- Furry hind leg of a walking toy dog: it hides a plastic leg and makes the paw.
- Datum: the floor, z = 0, under the leg's pivot, which is at z = 70.
- The leg swings 12° forward and back, 1.7 times a second.
- Top: sewn into an opening in the belly cloth, 18.8 wide and 31.9 long, at about z = 44. The belly stays still.
- Bottom: glued round the foot, 13.5 wide and 16 long, from z = 4.5 to 8. At z = 6 a rivet's boss, about 5 across, stands out from the middle of the foot's outer face and makes it 15.6 wide there. A 12 mm roller stands out below and must stay free of fibre.
- The leg itself is 16 mm long in the walking direction all the way up.
- Fur may not touch the floor at either end of the swing.
- The drive is weak, so the cloth must not hold the leg back.
- Left and right alike; 200,000 a year.

The sleeve joins a still belly to a moving leg, so it needs slack at the top and a firm grip at the foot. Long-pile plush, shaped over a pad and sewn in, gives both the look and the give.

At the cuff, 25 mm below the pivot, the leg moves 25 x sin 12° = 5 mm each way. An 18 x 31 mm squarish cuff leaves about 2 mm beyond that at each end.

Below it the form is about 30 mm wide, and swells to a paw roughly 32 mm wide and 40 mm long, set forward. The paw's underside starts above the foot's sole and rises at 11° toward toe and heel, which keeps it off the floor when the leg tilts.

The hem is a nearly square band, 15.8 x 16 mm inside and 3.5 mm high, without pile, so that glue can hold it and keep fibre from the roller. It is sewn wide enough to pass over the rivet's boss, but left so it would stand 15.8 - 13.5 = 2.3 mm off the foot's outer face on either side of the boss, and fibre could slip down there. So at gluing the hem is pressed in by those 2.3 mm, and held to the face until the glue grips; foot and boss take 16 + 16 + 2 x 13.5 + 2 x 2.1 = 63.2 mm of cloth, and the hem has 63.6 mm. The program draws the hem as sewn, before it is pressed in. The shape is symmetrical, so one sleeve serves both sides.

CAD program (CadQuery, mm):

```python
"""Rear sleeve."""

import math
import cadquery as cq

TRACK = 36
DRAFT = 1


def polar(r, angle, about=(0, 0)):
    return about[0] + r * math.cos(math.radians(angle)), about[1] + r * math.sin(math.radians(angle))


HEM_Z = 44
LEG_X = 28.1
LEG_W = 16
SOLE_Z = 4.5
LEG_STOP = 13


def slope(length, angle=DRAFT):
    return abs(length) * math.tan(math.radians(angle))


CLOTH = 0.45
LOCK_W, LOCK_H, TUFT_H = 5, 4.5, 6
FURROW, RIDGE = 65, 110  # the sharpest folds that the backing takes
CUFF_Z, CUFF_W, CUFF_L, CUFF_SQUARE, ANKLE_Z = HEM_Z + 1, 9, 15.5, 6, 41.5
FOOT_HEM, TOE_RISE = 3.5, LEG_STOP - 2  # the hem that is glued round a foot, and the slope of a paw's underside
FRONT_PADS = [(0, -1, 30, 15, 17, 40), (0, -19, 14.5, 17, 28, 8.5)]
REAR_PADS = [(0, 0, 28, 15, 18, 40), (0, -4, 11, 16, 20, 10)]
ZERO = (0, 0, 0)
ALONG_Y = (0, 1, 0)


class Random:
    """Repeatable chance from a small whole seed: the Mersenne Twister."""

    def __init__(self, seed):
        s = [19650218]
        for i in range(1, 624):
            s.append((1812433253 * (s[-1] ^ s[-1] >> 30) + i) & 0xFFFFFFFF)
        i = 1
        for step in range(624 + 623):
            last = s[i - 1] ^ s[i - 1] >> 30
            if step < 624:
                s[i] = ((s[i] ^ last * 1664525) + seed) & 0xFFFFFFFF
            else:
                s[i] = ((s[i] ^ last * 1566083941) - i) & 0xFFFFFFFF
            i += 1
            if i == 624:
                s[0], i = s[623], 1
        s[0] = 0x80000000
        self.state, self.at = s, 0

    def bits(self, count):
        s, k = self.state, self.at
        y = s[k] & 0x80000000 | s[(k + 1) % 624] & 0x7FFFFFFF
        y = s[k] = s[(k + 397) % 624] ^ y >> 1 ^ (0x9908B0DF if y & 1 else 0)
        self.at = (k + 1) % 624
        y ^= y >> 11
        y ^= y << 7 & 0x9D2C5680
        y ^= y << 15 & 0xEFC60000
        y ^= y >> 18
        return y >> (32 - count)

    def random(self):
        high, low = self.bits(27), self.bits(26)
        return (high * 2**26 + low) / 2**53

    def uniform(self, a, b):
        return a + (b - a) * self.random()

    def choice(self, items):
        k = len(items)
        while k >= len(items):
            k = self.bits(len(items).bit_length())
        return items[k]


def plus(p, q, k=1.0):
    return p[0] + q[0] * k, p[1] + q[1] * k, p[2] + q[2] * k


def dot(p, q):
    return p[0] * q[0] + p[1] * q[1] + p[2] * q[2]


def mix(p, q, k):
    return plus(p, plus(q, p, -1), k)


def unit(p):
    return plus(ZERO, p, 1 / math.hypot(*p, 1e-12))


def normal(a, b, c):
    p, q = plus(b, a, -1), plus(c, a, -1)
    return unit((p[1] * q[2] - p[2] * q[1], p[2] * q[0] - p[0] * q[2], p[0] * q[1] - p[1] * q[0]))


def added(vectors):
    total = ZERO
    for v in vectors:
        total = plus(total, v)
    return total


def running(steps):
    """The distance covered at the start and after each step."""
    run = [0]
    for step in steps:
        run.append(run[-1] + step)
    return run


def bisect(run, s):
    """How many marks of a run are reached at s."""
    return sum(mark <= s for mark in run)


def outside(pads, p, blend=2.5):
    """How far a point lies outside the blended pads."""
    total = 0
    for x, y, z, a, b, c in pads:
        for centre in {x, -x}:
            u, v, w = (p[0] - centre) / a, (p[1] - y) / b, (p[2] - z) / c
            reach = math.hypot(u, v, w)
            total += math.exp((1 - reach) * reach / math.hypot(u / a, v / b, w / c, 1e-9) / blend)
    return -blend * math.log(total)


def along(points, shares):
    """The points at these shares of a polyline's length."""
    run = running(map(math.dist, points, points[1:]))
    spots = [(min(bisect(run, share * run[-1]), len(run) - 1), share * run[-1]) for share in shares]
    return [mix(points[i - 1], points[i], (s - run[i - 1]) / (run[i] - run[i - 1] + 1e-12)) for i, s in spots]


def strand(pads, start, end, side, angle):
    """One line of a form, the way its pile runs: round the axis from start to end, from a tip or rim to a tip or rim."""
    length, out = math.dist(start, end), plus((math.sin(angle), 0, 0), side, math.cos(angle))
    spot = lambda r, h: plus(mix(start, end, h / length), out, r)
    r, h = 1.0, 0.0
    tip = outside(pads, spot(r, h)) > 0
    while abs(d := outside(pads, spot(r, h))) > 0.01:
        r, h = (r, h + 0.7 * d) if tip else (r - 0.7 * d, h)
    line = [(r, h, 0)]
    while h < length and r >= 1:
        d = outside(pads, spot(r, h))
        gr, gh = (outside(pads, spot(r + 0.01, h)) - d) * 100, (outside(pads, spot(r, h + 0.01)) - d) * 100
        g = math.hypot(gr, gh)
        r, h = r - (1.5 * gh + d * gr / g) / g, h + (1.5 * gr - d * gh / g) / g
        line.append((r, h, 0))
    a, b = line[-2:]
    line[-1] = mix(a, b, (length - a[1]) / (h - a[1]) if h >= length else (1 - a[0]) / (r - a[0]))
    return [spot(r, h) for r, h, _ in line]


def strands(pads, start, end, side=ALONG_Y):
    return [strand(pads, start, end, side, math.pi * k / 60) for k in range(61)]


def rings(lines, rows, width, luck):
    """Rings of (strand number, point) from seam to seam; every other ring is staggered, and the points stray a little."""
    out, last = [], len(lines) - 1
    for i in range(rows + 1):
        levels = list(zip(*(along(line, [min(max(i + stray, 0), rows) / rows for stray in (0, -0.2, 0.2)]) for line in lines)))
        flow = [unit(plus(b, a, -1)) for a, b in zip(*levels[1:])]
        run = running(math.dist(a, plus(b, f, dot(plus(a, b, -1), f))) for a, b, f in zip(levels[0], levels[0][1:], flow))
        count, ring = round(run[-1] / width), [(0, (0, *levels[0][0][1:]))]
        for k in range(1, count + i % 2):
            s = (k + luck.uniform(-0.2, 0.2) - i % 2 / 2) / count * run[-1] if count > 1 else 0
            j, level = bisect(run, s), luck.choice(levels if 0 < i < rows else levels[:1])
            share = (s - run[j - 1]) / (run[j] - run[j - 1])
            ring.append((j - 1 + share, mix(level[j - 1], level[j], share)))
        out.append([*ring, (last, (0, *levels[0][-1][1:]))] if count > 1 else ring[:1])
    return out


def hem(y, z, a, b, count, square=2):
    """An even ring where a skin is sewn or glued to another piece: an oval, or squarer."""
    ways = [polar(1, 180 * k / count) for k in range(count + 1)]
    spots = [(round(a * s / reach, 9), y + b * c / reach) for c, s in ways for reach in [(abs(c) ** square + abs(s) ** square) ** (1 / square)]]
    return [(60 * k / count, (x, y, z(y) if callable(z) else z)) for k, (x, y) in enumerate(spots)]


def stitched(hoops):
    """The facets between rings: those that point down from a ring, and those that point up, by their base."""
    places, lower, upper, first = [k for ring in hoops for k, _ in ring], [], {}, 0
    for a, b in zip(hoops, hoops[1:]):
        i, j, last_i, last_j = first, first + len(a), first + len(a) - 1, first + len(a) + len(b) - 1
        while i < last_i or j < last_j:
            if j == last_j or i < last_i and places[i] + places[i + 1] < places[j] + places[j + 1]:
                lower.append((i, i + 1, j))
                i += 1
            else:
                upper[j, j + 1] = i
                j += 1
        first += len(a)
    return lower, upper


def pelt(hoops, height, tuft, luck, bare=(0, -1), seats=(), trims=()):
    """The left half of a plush skin, as points and facets. A pointed lock rises from each diamond between the rings, and here and there a tuft."""
    (lower, upper), base, pile, fast = stitched(hoops), [], [], set()
    for ring in hoops:
        for _, p in ring:
            long, seam = float(all(ring is not hoops[k] for k in bare)), p[0] == 0
            fast |= set() if long else {len(base)}
            for pull in (*seats, *trims):
                far, on = pull(p)
                if (far := max(far, 0)) < 1:
                    p, long = mix(on, p, far * far * (3 - 2 * far)), long * far
            base.append((0, *p[1:]) if seam else p)
            pile.append(long)
    for pull in seats:
        for k in {k for f in lower + [(*pair, root) for pair, root in upper.items()] for k in f if any(pull(mix(base[f[i - 1]], base[f[i]], t / 5))[0] < 0 for i in range(3) for t in range(5))} - fast:
            base[k], pile[k] = pull(base[k])[1] if base[k][0] else (0, *pull(base[k])[1][1:]), 0
            fast.add(k)
    inner, facets, flat = list(base), [], {}
    for left, right, low in lower:
        up = normal(base[left], base[right], base[low])
        inner[low] = plus(base[low], (up[0] * (base[low][0] != 0), *up[1:]), tuft * pile[low] * luck.random() ** 3)
    for left, right, low in lower:
        long = min(pile[left], pile[right], pile[low] + 0.6)
        if long < 0.15:
            facets.append((left, right, low))
            continue
        tip, up, root = len(inner), normal(inner[left], inner[right], inner[low]), upper.pop((left, right), None)
        flat[tip] = left, right, low
        inner.append(plus(mix(mix(inner[left], inner[right], 0.5), inner[low], luck.uniform(0.4, 0.8)), up, height * luck.uniform(0.3, 1.2) * long))
        facets += [(right, low, tip), (low, left, tip), *([(left, right, tip)] if root is None else [(left, root, tip), (root, right, tip)])]
    facets += [(right, left, root) for (left, right), root in upper.items()]
    brush(inner, facets, base, flat, fast)
    return inner, facets


def brush(points, facets, base, flat, fast):
    """Lays the locks down, then the tufts, and at last eases the backing, until the cloth can follow every ridge and furrow."""
    owner = {(f[k - 1], f[k]): f for f in facets for k in range(3)}
    every = [(f, owner.get((b, a), f), a, b) for (a, b), f in owner.items() if (a < b if (b, a) in owner else points[a][0] == points[b][0] == 0)]
    folds, floor, around = every, min(p[2] for p in base), {}
    for a, b in owner:
        around.setdefault(a, []).append(b)
    for stroke in range(160):
        sharp = set()
        for f, g, a, b in folds:
            twin = lambda p: (-p[0], *p[1:]) if f is g else p
            up, other = normal(*(points[k] for k in f)), twin(normal(*(points[k] for k in g)))
            hollow = dot(up, plus(twin(points[sum(g) - a - b]), points[a], -1)) > 0
            if dot(up, other) < math.cos(math.radians(FURROW if hollow else RIDGE)):
                sharp |= {k for k in f + g if k in flat or stroke > 20} - fast
        sharp |= {k for k in flat if points[k][0] < 0.6 or points[k][2] < floor + 0.6}
        for k in sorted(sharp):
            rest = mix(mix(points[flat[k][0]], points[flat[k][1]], 0.5), points[flat[k][2]], 0.1) if k in flat else base[k]
            if stroke > 60:
                middle = plus(ZERO, added(points[i] for i in around[k]), 1 / len(around[k]))
                rest = (middle[0] * (points[k][0] != 0), *middle[1:])
            points[k] = mix(points[k], rest, 0.07)
        folds = [fold for fold in every if not sharp.isdisjoint(fold[0] + fold[1])] if stroke != 20 else every


def backed(inner, facets):
    """The skin with the points on the outside of its cloth."""
    sides = {(f[k - 1], f[k]) for f in facets for k in range(3)}
    rim = {k for a, b in sides if (b, a) not in sides and inner[a][0] + inner[b][0] > 0 for k in (a, b)}
    near, outer = [[] for _ in inner], []
    for facet in facets:
        for k in facet:
            near[k].append(normal(*(inner[i] for i in facet)))
    for k, faces in enumerate(near):
        free = lambda v: (v[0] * (inner[k][0] != 0), v[1], v[2] * (k not in rim))
        lift = plus(ZERO, unit(free(added(faces))), 0.95 * CLOTH)
        for n in faces * 10:
            lift = plus(lift, free(n), (min(max(dot(lift, n), 0.75 * CLOTH), CLOTH) - dot(lift, n)) / 2)
            lift = plus(ZERO, lift, min(1, 1.1 * CLOTH / math.hypot(*lift)))
        outer.append(plus(inner[k], lift))
    return inner, outer, facets


def both_sides(skin):
    """A half skin and its mirror image, as one."""
    inner, outer, facets = skin
    twin = [k if p[0] == 0 else k + len(inner) for k, p in enumerate(inner)]
    return *([*points, *((-x, y, z) for x, y, z in points)] for points in (inner, outer)), [*facets, *((twin[c], twin[b], twin[a]) for a, b, c in facets)]


def faceted(points, facets):
    faces = [cq.Face.makeFromWires(cq.Wire.makePolygon([cq.Vector(*points[k]) for k in facet], close=True)) for facet in facets]
    return cq.Solid.makeSolid(cq.Shell.makeShell(faces))


def plush(skin):
    """The cloth between the inside and the outside of a skin."""
    inner, outer, facets = skin
    n, sides = len(inner), {(f[k - 1], f[k]) for f in facets for k in range(3)}
    rim = [half for a, b in sorted(sides) if (b, a) not in sides for half in ((b, a, a + n), (b, a + n, b + n))]
    return faceted(outer + inner, [*facets, *((c + n, b + n, a + n) for a, b, c in facets), *rim])


def leg_pelt(front):
    """Its cuff is sewn into the belly panel, with room for the leg to swing, and its hem is glued round the foot. The paw's underside rises, to clear the floor at both ends of the stride."""
    luck, cuff = Random(3), [hem(0, z, CUFF_W, CUFF_L, 8, CUFF_SQUARE) for z in (CUFF_Z, ANKLE_Z + 1)]
    foot = [hem(0, z, TRACK - LEG_X, LEG_W / 2, 8, 200) for z in (SOLE_Z + FOOT_HEM, SOLE_Z)]  # as sewn; at gluing it is pressed in to the foot's outer face
    under = lambda p: max(SOLE_Z + 1, 2.5 + slope(p[1], TOE_RISE))
    paw = lambda p: ((p[2] - under(p)) / 7, (*p[:2], max(p[2], under(p))) if p[2] > SOLE_Z else p)
    hoops = rings(strands(FRONT_PADS if front else REAR_PADS, (0, 0, ANKLE_Z), (0, 0, SOLE_Z + 2)), 5 + 2 * front, LOCK_W, luck)
    return both_sides(backed(*pelt([*cuff, *hoops, *foot], LOCK_H, TUFT_H / 2, luck, (0, 1, -2, -1), trims=(paw,))))


skin = leg_pelt(False)

result = cq.Workplane(obj=plush(skin)).clean()
```
